The shoulder of a collaborative arm is a cast elbow with two motors inside. Its outer corner is cut off flat so that fitters can reach the plugs. Design the lid for that opening.

Datum: the centre of the flat face.
- The face is about 108 mm across. The casting round it follows a ball of 64 mm radius, whose centre lies 35 mm behind the face; the lid should carry that shape on.
- Two M3 threads lie 49.4 mm either side of the centre. They go right through bosses 6 mm thick, into the hollow with the motors.
- A foam ring, 1.5 mm thick, about 99 mm inside and 110 mm outside, seals against coolant. It works when squeezed to 1 mm, no further. Round each screw it widens to a 9 mm ear with a 5.2 mm hole.

The lid carries no load, but the arm may touch people, so nothing sharp and no raised screw heads. 100 a year, opened only for service.

A hundred domed lids a year don't repay a mould, and milling one from solid wastes most of the block. Sintered PA12 needs no tool and lets the posts grow inside the dome. It is painted afterwards.

The dome carries on the casting's ball of 64 mm radius and rises 29 mm above the face. A fuller dome, 110.8 mm across with a rounded shoulder, would stand up to 8 mm outside the ball and overhang the casting by up to 1.8 mm. The wall is 3 mm throughout, enough for a lid that only gets bumped.

Only the screws' posts stand out of the ball, by up to 6.4 mm, as bumps that end 10.5 mm above the face and are rounded by 1 mm. At 8 mm they would still cover the screws' heads, but the ball would run across the wells' mouths, which then couldn't be rounded all the way. The posts reach 0.6 mm past the casting's edge, so their feet are bevelled back to it.

The dome's foot, 3.7 mm wide, presses the foam evenly. It sits 1 mm above the casting and is 105 mm across. Its lowest 0.5 mm stands upright, as the ball alone would end there in an edge of 56°. The foam's designer is asked to cut the ring to 105 mm outside, as at 110 mm it would stand out by 2.5 mm. That leaves about 3 mm of foam under the foot; the ears stay as they are, under the posts. Two small pads, 5 mm wide, reach down to the metal at the screws, so tightening stops when the foam is at 1 mm. That holds only for a light hand, as each pad has just 10.6 mm² round its 3.4 mm hole. At 0.2 N m a screw pulls with about 330 N and loads its pad to 32 MPa, which sintered PA12 bears; the 1.2 N m usual for M3 would crush it. So the screws are tightened to 0.2 N m.

The screws stand in 9.6 mm posts, with 6.4 mm wells that seat their heads 4 mm above the face and sink them 3.5 mm below the mouths. The mouths lie in the posts' flat tops and are rounded by 0.5 mm; in a sloping shoulder they would have an edge of about 34° on the outer side. The wells also catch coolant, which could run past the screws and down the open threads, where the foam can't stop it. So the screws go in with thread sealant.

CAD program (build123d, mm):

```python
"""Large bend cap."""

from types import SimpleNamespace
from build123d import *

CLEAR = {2.5: 2.9, 3: 3.4, 4: 4.5, 5: 5.5, 6: 6.6, 8: 9, 10: 11}
BEARING_W = 7
BRAKE_H = 11
BRAKE_FLANGE = 2
STANDOFF = 13
FLOAT = 1
SENSOR_H = 0.9
AIR_GAP = 0.4
GASKET = 1
CAP_PAD = 5
CAP_WALL = 3
POST_TOP = 10.5  # here the ball has passed the wells, so that their mouths are whole circles


def joint_size(**sizes):
    """One size of joint. The lid uses only shell, cap_at and cap_r."""
    s = SimpleNamespace(**sizes)
    s.input_end = s.length - s.out_z - 1
    s.windings = s.depth + 2
    s.stack_front = s.windings + (s.stator_l - s.stack) / 2
    s.stack_back = s.stack_front + s.stack
    s.bearing = s.windings + s.stator_l + 2
    s.race = s.bearing - FLOAT
    s.case_end = s.bearing + 2.5
    s.plate_end = s.bearing + BEARING_W + 1.5
    s.shaft_end = s.plate_end + BRAKE_H + 0.5
    s.board = s.plate_end + BRAKE_FLANGE + STANDOFF
    s.tracks = s.board - SENSOR_H - AIR_GAP
    s.steady_back = s.shaft_end - 1
    s.steady_front = s.steady_back - s.steady[2]
    s.board_hole = s.nose[1] + 1
    s.rear_pcd = (s.case_d + s.stator_d) / 2
    s.lead_r = (s.stator_d + s.bearing_od) / 4
    s.web_front = s.out_z + s.flange_t
    s.web_back = s.web_front + s.web_t
    s.boss_d = s.tube_d + 8
    s.skirt_d = s.od + 1.5
    s.cap_at = round(0.275 * s.shell)
    s.cap_r = round(0.44 * s.shell, 1)
    return s


DISC_65 = (47, 65, 57.5, 64, 1.5)
DISC_45 = (29.5, 45, 36.7, 32, 2)
LARGE = joint_size(name="Large", shell=126, side=86, down=132, head=158, head_r=14, head_cap=92, rim_t=6, radials=8, radial_screw=(5, 16),
                   gear=25, ratio=120, rated=140, peak=217, shock=395, od=115, ft=9, pcd=102, n=12, screw=(4, 16), body=90, depth=27.5, out_z=21, length=55.5, bore=29, shaft=35,
                   out_d=76, out_pcd=57, out_n=12, out_screw=(4, 20), in_d=42, in_pcd=35.5, gear_grams=(1428, 420, 200),
                   stator_d=85, stack=15, stator_l=24, gap_d=63, rotor_bore=51, rim=2.2, torque=1.65, motor_grams=(189, 160, 134),
                   bearing_d=50, bearing_od=65, bearing_kn=6.1, bearing_grams=52, waves=6, brake_grams=(210, 45),
                   case_d=98, spigot=110, shaft_bore=42, brake_d=80, brake=2, tube_d=26, tube_wall=2, flange_t=5, web_t=10, lead_d=7, felt=3,
                   dowel=(5, 20), steady=(35, 44, 5), steady_kn=1.9, steady_grams=15, nose=(19, 22), motor_disc=DISC_65, output_disc=DISC_45, bus_in=(2, 2), bus_out=(1, 4), motor_rows=2, releases=6)


def rod(d, z0, z1, mode=Mode.ADD):
    with Locations((0, 0, (z0 + z1) / 2)):
        Cylinder(d / 2, abs(z1 - z0), mode=mode)


def bore(d, z0, z1):
    rod(d, z0, z1, Mode.SUBTRACT)


def holes(places, d, z0, z1):
    with Locations(*places):
        bore(d, z0, z1)


def cap_posts(s):
    return [(0, 6 - s.cap_r), (0, s.cap_r - 6)]


def cap_post():
    """Its top is rounded, and its foot is bevelled back to the casting's edge."""
    with BuildPart() as post:
        rod(9.6, 0, POST_TOP)
        fillet(post.edges().group_by(Axis.Z)[-1], 1)
        chamfer(post.edges().group_by(Axis.Z)[0], GASKET + 0.6)
    return post.part


def dome(r, deep):
    """Half section of what stands over the face of a ball whose centre lies this deep behind it. The foot is upright."""
    foot = GASKET + 0.5
    edge = (r**2 - (deep + foot) ** 2) ** 0.5
    with BuildSketch(Plane.XZ) as section:
        with BuildLine():
            Polyline((0, r - deep), (0, 0), (edge, 0), (edge, foot))
            RadiusArc((edge, foot), (0, r - deep), -r)
        make_face()
    return section.sketch


def make_bend_cap(s):
    r, posts, post = s.shell / 2 + 1, cap_posts(s), cap_post()  # r is the radius of the casting's ball
    with BuildPart() as cap:
        revolve(dome(r, s.cap_at), Axis.Z)
        revolve(dome(r - CAP_WALL, s.cap_at), Axis.Z, mode=Mode.SUBTRACT)
        with Locations(*posts):
            add(post)
        split(bisect_by=Plane.XY.offset(GASKET))
        with Locations(*posts):
            rod(CAP_PAD, 0, GASKET)
        holes(posts, CLEAR[3], 0, 4)  # the screws go in with thread sealant
        holes(posts, 6.4, 4, POST_TOP + 1)
        mouths = [e for e in cap.edges().filter_by(GeomType.CIRCLE) if abs(e.radius - 3.2) < 0.01 and e.center().Z > POST_TOP - 1]
        fillet(mouths, 0.5)
    return cap.part


result = make_bend_cap(LARGE)
```
